Needed: the rotating block that holds the nine pistons of a hydraulic pump, 3,000 a year. Datum: x along the shaft from the face that carries a bronze running disc, 144 mm across and 3 thick.

- Disc: nine ports on a 104 mm circle, 12 mm wide, 12° long between end centres.
- Nine bronze liners, 30 mm outside, from x 6 to 85 on that circle.
- Shaft: spline of 17 teeth, module 2.5, 20°, profile shift 0.8, 47 over the tips, from x 21 to 128.
- The pistons' side force, up to 29 kN, acts at x 106. Torque 870 Nm, 1,800 rpm, 343 bar in the bores.
- Nine springs, 9 mm outside and 27 long as fitted, push against a ring at x 87 that spans 56.5 to 75.5 mm.
- A sleeve of 56.3 mm bore surrounds the shaft from x 89 to 120.5.
- Casing bore 178 mm.

The side force would tip the block off its running face if the spline took it anywhere but at x 106. So a slim hub reaches out inside the sleeve, and its 26 mm of spline is centred on that plane. The hub is 56 mm outside, with R2.5 at its root.

The drum is 148 mm across, which leaves 7 mm outside the liners. Between neighbouring liner seats stand 5.6 mm: 34.3 × 30 / 5.6 gives about 185 MPa with neighbours under pressure. That asks for a strong steel, 42CrMo4.

It is turned from bar. The bronze disc is brazed on first, because that heat would spoil finished bores and a hardened spline. Then the block is bored, ported and broached, and the spline induction-hardened.

The spring pockets sit between the bores on a 67 mm circle, under the ring, and are sunk to x 60. The bore behind the spline opens to 48 mm, so the broach cuts only the hub.

The model, in FreeCAD:

```python
"""Cylinder block, drawn along z: the brief's x 0 is at z 79."""

from math import acos, cos, degrees, pi, radians, sin, tan

import FreeCAD as App
import Part
from FreeCAD import Vector

MODULE, PRESSURE_ANGLE, BACKLASH, HUB_PLAY = 2.5, 20, 0.1, 0.12
SPLINE_COUNT, SPLINE_TIP_D, SPLINE_SHIFT = 17, 47, 0.8
PISTONS = 9
PITCH_R = 52
PIVOT_X = 185
CYLINDER_X = 76
BORE_FLOOR_X = 85
CYLINDER_END = 164
FACE_THICK = 3
LINER_D = 30
KIDNEY_WIDTH = 12
PORT_ARC = 12
SPRING_R = 33.5
SPRING_FLOOR_X = 139
PISTON_ANGLES = [360 / PISTONS * k for k in range(PISTONS)]
SPRING_ANGLES = [a + 180 / PISTONS for a in PISTON_ANGLES]
UP = Vector(0, 0, 1)
DOWN = Vector(0, 0, -1)


def polar(r, angle, z=0):
    return Vector(r * cos(radians(angle)), r * sin(radians(angle)), z)


def turn(outline, root_r):
    """Revolves a turned outline of (diameter, z) about z, closed by the radius at the hub's root."""
    points = [Vector(d / 2, 0, z) for d, z in outline]
    start, end = points[-1], points[0]
    centre = Vector(start.x, 0, end.z)
    middle = centre - Vector(1, 0, 1) * (root_r * cos(radians(45)))
    root = Part.Arc(start, middle, end).toShape()
    section = Part.Face(Part.Wire(Part.makePolygon(points).Edges + [root]))
    return section.revolve(Vector(0, 0, 0), UP, 360)


def kidney(first, last, width, floor):
    """A slot along the pistons' circle, open below its floor."""
    middle, r = (first + last) / 2, width / 2
    inner, outer = PITCH_R - r, PITCH_R + r
    first_tip = polar(PITCH_R, first, floor) + polar(r, first - 90)
    last_tip = polar(PITCH_R, last, floor) + polar(r, last + 90)
    arcs = [
        Part.Arc(polar(outer, first, floor), polar(outer, middle, floor), polar(outer, last, floor)),
        Part.Arc(polar(outer, last, floor), last_tip, polar(inner, last, floor)),
        Part.Arc(polar(inner, last, floor), polar(inner, middle, floor), polar(inner, first, floor)),
        Part.Arc(polar(inner, first, floor), first_tip, polar(outer, first, floor)),
    ]
    return Part.Face(Part.Wire([arc.toShape() for arc in arcs])).extrude(DOWN * 20)


def flank(play):
    """One involute flank from root to tip, as (radius, degrees from the tooth's middle); play widens it for a hub."""
    pitch_r, angle = MODULE * SPLINE_COUNT / 2, radians(PRESSURE_ANGLE)
    base_r, root_r = pitch_r * cos(angle), pitch_r + MODULE * (SPLINE_SHIFT - 1.25)
    thick = MODULE * (pi / 2 + 2 * SPLINE_SHIFT * tan(angle)) - BACKLASH + play

    def half_angle(r):
        roll = acos(min(base_r / r, 1))
        return degrees(thick / 2 / pitch_r + tan(angle) - angle - tan(roll) + roll)

    foot_r, tip_r = root_r + 0.25 * MODULE, SPLINE_TIP_D / 2 + 2 * play
    return [(r, half_angle(r)) for r in (foot_r + (tip_r - foot_r) * k / 4 for k in range(5))]


def hub_flanks(z):
    """The flanks of the broached hole that takes a spline."""
    side = flank(HUB_PLAY)
    return [[polar(r, sign * a + 360 / SPLINE_COUNT * k, z) for r, a in side[::-sign]]
            for k in range(SPLINE_COUNT) for sign in (-1, 1)]


def broach(start, end):
    flanks = hub_flanks(start)
    edges = []
    for before, points in zip(flanks[-1:] + flanks, flanks):
        edges.append(Part.LineSegment(before[-1], points[0]).toShape())
        edges.append(Part.Arc(*points[::2]).toShape())
    return Part.Face(Part.Wire(edges)).extrude(UP * (end - start))


def hub_bore():
    """The hole that the broach starts from."""
    return round(2 * flank(HUB_PLAY)[0][0] - 0.1, 1)


BACK_X, HUB_START, HUB_END, CYLINDER_HUB_D, HUB_ROOT_R = CYLINDER_X + FACE_THICK, PIVOT_X - 13, PIVOT_X + 13, 56, 2.5
CYLINDER = [
    (CYLINDER_HUB_D, CYLINDER_END + HUB_ROOT_R),
    (CYLINDER_HUB_D, HUB_END - 1),
    (54, HUB_END),
    (hub_bore(), HUB_END),
    (hub_bore(), HUB_START),
    (48, HUB_START - 3),
    (48, BACK_X),
    (144, BACK_X),
    (148, BACK_X + 2),
    (148, CYLINDER_END - 2),
    (144, CYLINDER_END),
    (CYLINDER_HUB_D + 2 * HUB_ROOT_R, CYLINDER_END),
]
CYLINDER_PORTS = [(a - PORT_ARC / 2, a + PORT_ARC / 2) for a in PISTON_ANGLES]

liner_seats = [Part.makeCylinder(LINER_D / 2, CYLINDER_END - BORE_FLOOR_X, polar(PITCH_R, a, BORE_FLOOR_X))
               for a in PISTON_ANGLES]
spring_pockets = [Part.makeCylinder(9.5 / 2, CYLINDER_END + HUB_ROOT_R - SPRING_FLOOR_X, polar(SPRING_R, a, SPRING_FLOOR_X))
                  for a in SPRING_ANGLES]
ports = [kidney(first, last, KIDNEY_WIDTH, BORE_FLOOR_X + 0.5) for first, last in CYLINDER_PORTS]

block = turn(CYLINDER, HUB_ROOT_R)
block = block.cut(liner_seats)
block = block.cut(spring_pockets)
block = block.cut(ports)
block = block.cut(broach(CYLINDER_END, HUB_END))

result = block
Part.show(result)
```
